This is the load-carrying block of a rail carriage: it takes 110 kN from a machine table at 60 mm above the rail's seat and passes it to the lower two of four rows of 8 mm balls, 18.5 mm either side of the centre at heights of 17.5 and 28 mm, touching at 45°. The balls come back 33.5 mm from the centre at the same heights, through turns in end pieces that bolt on 51.25 mm either side of mid-length with M6 screws at 34 mm out and 39.5 mm up. The table needs four M12 on 100 by 80 mm, usable with M10 cap screws from below, two M12 on the centre line 60 mm apart, and a locating face 60 mm from the centre; the rail's head is 37 mm wide and 34.2 mm high. Under each leg a sealing strip, 1 mm thick and reaching 34.5 mm out, slides in lengthwise; it lies flush with the underside, 9.7 mm up, is held by a dovetail groove 26 mm from the centre and 8 mm across at its widest, and wipes the rail with its lip. Yearly need is 20,000, and drawn profile 120 mm wide can't be bought.

Rolling contact at several kilonewtons a ball calls for bearing steel, hard at the raceways. Without drawn profile, a die forging comes closest to the shape. Induction hardening reaches only the raceways and leaves the threads soft; the raceways are then form-ground.

- **Raceways:** radius 4.15 mm, 0.52 of the ball. They open by 0.03 mm over the last 5 mm, so that load builds up gradually.
- **Returns:** 8.5 mm bores, drilled from both ends to halve the depth.
- **Flanges:** pockets underneath give the M10 heads a flat seat and leave 17 mm of flange. The pocket comes within 2.2 mm of a return.
- **Top:** recesses 0.8 mm deep leave three lands, so less is ground.
- **Screw seats:** 8.5 mm counterbores at the M6 threads locate the end pieces.

The part in build123d (millimetres):

```python
"""Body."""

import math
from build123d import *

BALL_D = 8  # graded a few microns over for preload; drawn at size
ROW_Y = 18.5
ROW_Z = (17.5, 28)
CONTACT_ANGLE = 45  # O arrangement
GROOVE_R = 4.15  # 0.52 x ball: about 64 kN dynamic and 110 kN static on the steel rail (ISO 14728)
GROOVE_SHIFT = (GROOVE_R - BALL_D / 2) * math.sin(math.radians(CONTACT_ANGLE))
RACEWAYS = [(ROW_Y - GROOVE_SHIFT, z + way * GROOVE_SHIFT) for z, way in zip(ROW_Z, (-1, 1))]
EASE, EASE_L = 0.03, 5  # the raceways open toward their ends, so that a ball takes up load gradually
RETURN_D = 8.5
TURN_R = 7.5
TURN_Y = ROW_Y + TURN_R
RETURN_Y = TURN_Y + TURN_R
HEIGHT = 60
FLANGE_Y = 60
BODY_L = 102.5
UNDERSIDE = 9.7
EDGE_CHAMFER = 1.5
LOCATING_H, LOCATING_STEP, LOCATING_CHAMFER = 9.25, 1.5, 1
FLANGE_Z = 43
FLANK_Y, FOOT_Y = 42, 39.5
FLANK_RISE = (FLANGE_Z - UNDERSIDE) / (FLANGE_Y - LOCATING_STEP - FOOT_Y)
RECESS_Y, RECESS_DEPTH = (12.5, 35), 0.8
CHANNEL_Y, CHANNEL_Z = 18.9, 35.2  # the grooves take the whole contact ellipse at the static rating
FIX_D, FIX_SINK = 12, 13.5
FIX_ALONG, FIX_ACROSS, MIDDLE_ALONG = 80, 100, 60  # the six-hole pattern of DIN 645-1, size 45
MIDDLE_THREAD, MIDDLE_DRILL, FIX_CORE = 17, 20, 10.2
POCKET_X, POCKET_Y, POCKET_R, ROOT_R = 37.5, 53, 13, 1  # room for M10 heads from below
RETURN_SINK = 9
DRILL_POINT = math.tan(math.radians(20)) / 2  # of a 140 degree drill, in diameters
SCREW_Y, SCREW_Z = 34, 39.5
SCREWS = [(-SCREW_Y, SCREW_Z), (SCREW_Y, SCREW_Z)]
SHANK_D = 6
SHANK_THREAD, SHANK_DRILL, SHANK_CORE = 12.5, 15, 5  # in the body
SEAT_D, SEAT_DEPTH = 8.5, 2.5  # in the body, for the end piece's spigots
STRIP_Z = (UNDERSIDE, 10.7, 11.8)
LIP_ROOM = 1.8  # the channel's chamfer behind the lip
STRIP_Y = 34.5
DOVETAIL_W = 8
DOVETAIL_ANGLE = 45


def band(ys, zs):
    """A rectangle between two places across and two heights."""
    with BuildSketch() as section:
        with Locations((sum(ys) / 2, sum(zs) / 2)):
            Rectangle(ys[1] - ys[0], zs[1] - zs[0])
    return section.sketch


def both_sides(points):
    """A half outline, followed by its mirror image."""
    return [*points, *[(-y, z) for y, z in reversed(points)]]


def strip_back(play=0):
    """The strip's upper side, from its outer edge over the dovetail."""
    flank = [(DOVETAIL_W / 2 - play + (z - STRIP_Z[2]) / math.tan(math.radians(DOVETAIL_ANGLE)), z) for z in (STRIP_Z[1], STRIP_Z[2] - play / 2)]
    return [(STRIP_Y, STRIP_Z[1]), *[(TURN_Y + y, z) for y, z in both_sides(flank)]]


def strip_grooves():
    foot = CHANNEL_Y + LIP_ROOM
    with BuildSketch() as grooves:
        Polygon((foot, STRIP_Z[1]), (ROW_Y, STRIP_Z[1] + foot - ROW_Y), (ROW_Y, 0), (STRIP_Y, 0), *strip_back(), align=None)
        mirror(about=Plane.YZ)
    return grooves.sketch


def body_section():
    """Three lands on top, the locating face toward -y, sloping flanks, and four raceways in the channel."""
    relieved = FLANGE_Y - LOCATING_STEP
    with BuildSketch() as section:
        Polygon((FOOT_Y, UNDERSIDE), (FLANGE_Y, FLANGE_Z + FLANK_RISE * LOCATING_STEP), (FLANGE_Y, HEIGHT), (-FLANGE_Y, HEIGHT),
                (-FLANGE_Y, HEIGHT - LOCATING_H), (-relieved, HEIGHT - LOCATING_H), (-relieved, FLANGE_Z), (-FOOT_Y, UNDERSIDE), align=None)
        chamfer(section.vertices().group_by(Axis.Y)[-1], EDGE_CHAMFER)
        with Locations(*both_sides([(sum(RECESS_Y) / 2, HEIGHT)])):
            Trapezoid(RECESS_Y[1] - RECESS_Y[0] + 2 * RECESS_DEPTH, 2 * RECESS_DEPTH, 45, rotation=180, mode=Mode.SUBTRACT)
        RectangleRounded(2 * CHANNEL_Y, 2 * CHANNEL_Z, ROOT_R, mode=Mode.SUBTRACT)
        with Locations(*both_sides(RACEWAYS)):
            Circle(GROOVE_R, mode=Mode.SUBTRACT)
        add(strip_grooves(), mode=Mode.SUBTRACT)
    return section.sketch


def flange_pockets():
    """Four pockets under the flanges, open to the ends."""
    with BuildPart() as pockets:
        with BuildSketch():
            with Locations((POCKET_X, POCKET_Y)):
                Circle(POCKET_R)
            add(band((POCKET_X - POCKET_R, BODY_L), (POCKET_Y, 2 * FLANGE_Y)))
            add(band((POCKET_X, BODY_L), (FLANK_Y, 2 * FLANGE_Y)))
        extrude(amount=FLANGE_Z)
        fillet(pockets.edges().group_by(Axis.Z)[-1], ROOT_R)
        mirror(about=Plane.YZ)
        mirror(about=Plane.XZ)
    return pockets.part


SIDES = [Rot(0, 0, angle) * Plane.YZ.location for angle in (180, 0)]
ENDS = [side * Pos(0, 0, BODY_L / 2) for side in SIDES]

with BuildPart() as body:
    with BuildSketch(Plane.YZ.offset(-BODY_L / 2)):
        add(body_section())
    extrude(amount=BODY_L)
    add(flange_pockets(), mode=Mode.SUBTRACT)
    with BuildSketch():  # chamfers at both ends of the locating face
        with Locations(*both_sides([(BODY_L / 2, -FLANGE_Y)])):
            RegularPolygon(LOCATING_CHAMFER, 4)
    extrude(amount=HEIGHT, mode=Mode.SUBTRACT)
    with Locations(Plane.XY.offset(HEIGHT)):  # flange block 45 top
        with GridLocations(FIX_ALONG, FIX_ACROSS, 2, 2):
            CounterSinkHole(FIX_D / 2, FIX_SINK / 2, HEIGHT, 90)
        with GridLocations(MIDDLE_ALONG, 0, 2, 1):
            CounterSinkHole(FIX_D / 2, FIX_SINK / 2, MIDDLE_THREAD, 90)
            Hole(FIX_CORE / 2, MIDDLE_DRILL)
            with Locations((0, 0, -MIDDLE_DRILL)):
                Cone(0, FIX_CORE / 2, DRILL_POINT * FIX_CORE, align=(Align.CENTER, Align.CENTER, Align.MAX), mode=Mode.SUBTRACT)
    with Locations(*ENDS):
        with Locations(*both_sides([(RETURN_Y, z) for z in ROW_Z])):
            CounterSinkHole(RETURN_D / 2, RETURN_SINK / 2, BODY_L / 2, 90)
        with Locations(*both_sides(RACEWAYS)):  # lead-in for the balls
            CounterSinkHole(BALL_D / 2, RETURN_SINK / 2, 1, 90)
            Cone(GROOVE_R - EASE, GROOVE_R + EASE, 2 * EASE_L, align=(Align.CENTER, Align.CENTER, Align.MAX), mode=Mode.SUBTRACT)
        with Locations(*SCREWS):
            CounterBoreHole(SHANK_D / 2, SEAT_D / 2, SEAT_DEPTH, SHANK_THREAD)
            Hole(SHANK_CORE / 2, SHANK_DRILL)

result = body.part
```
